In a robot's lift, each ball screw stands in a pair of bearings sunk in an aluminium casting. The load normally presses them down, but a tall shelf that tips can pull one screw upward. This part keeps the bearings in.

- Bearing: outer ring 40 mm outside and 32 inside at its face, flush with the casting's boss.
- Boss: 64 mm across, solid outside the bearing and free to be tapped.
- Through the middle turn parts up to 28 mm across.
- A pulley turns 8 mm above the boss; everything must stay below it.
- Upward pull: 9 kN at worst, if the guides take none of it.
- 6,000 a year, indoors.

Height is the tight limit, so a flat ring with low screws does the job. It is laser-cut from 3 mm S355 and zinc plated.

The bore is 34 mm. That covers the bearing's outer ring from 34 to 40 and leaves 3 mm round the turning parts. The outside matches the boss at 64. Six 4.5 mm holes on a 52 mm circle take M4 button screws; their heads end 5.2 mm above the boss, clear of the pulley by 2.8.

The weakest section runs through the holes. The pull acts 7.5 mm inside the screws: 9,000 × 7.5 / 136 mm of remaining length gives 495 N mm per mm, or 330 MPa in 3 mm plate. That is just under the 355 MPa yield, for a rare case taken on the safe side. At 2 mm it would bend.

The part in CadQuery (millimetres):

```python
"""Bearing retainer."""

import cadquery as cq

RETAINER_T = 3
CLEAR = {3: 3.4, 4: 4.5, 5: 5.5, 6: 6.6, 8: 9}

result = (
    cq.Workplane("XY")
    .circle(64 / 2)
    .circle(34 / 2)
    .extrude(RETAINER_T)
    .cut(
        cq.Workplane("XY")
        .polarArray(26, 90, 360, 6)
        .circle(CLEAR[4] / 2)
        .extrude(RETAINER_T)
    )
)
```
